On a reducer's crankshaft, a caged roller set sits on a 39 mm eccentric whose centre is 2 mm off the shaft's axis, and something must stop the cage, about 40.5 to 51 mm across, from creeping off sideways. The part goes over the 25.02 mm journal, against the eccentric's end face, and the cone of a taper bearing is pressed up to its other side and takes its alignment from it; it turns with the shaft, partly inside a 52 mm bore. Between 1 and 2 mm of length can be spared, oil is plentiful, and 18,000 are used a year.

The washer does two things: it fences in a roller cage, and it is the seat of a bearing cone. The cage rubs on it, so it is hard spring steel. At 18,000 a year it is blanked from hardened strip, then ground parallel, because any wedge would tilt the cone.

It is 48 mm across. The eccentric sits 2 mm off the axis, so on the short side the washer reaches 22 mm from the eccentric's centre and still overlaps the cage by about 1.7 mm. In the 52 mm bore it turns with 2 mm to spare all round.

The 25.4 mm bore slides over the journal without a press. The thickness is 1.5 mm.

The model, in build123d:

```python
"""Crank washer."""

from build123d import *

WASHER_BORE, WASHER_D, WASHER_T = 25.4, 48, 1.5
bore = WASHER_BORE
d = WASHER_D
thickness = WASHER_T

with BuildPart() as ring:
    with BuildSketch():
        Circle(d / 2)
        Circle(bore / 2, mode=Mode.SUBTRACT)
    extrude(amount=thickness)

result = ring.part
```
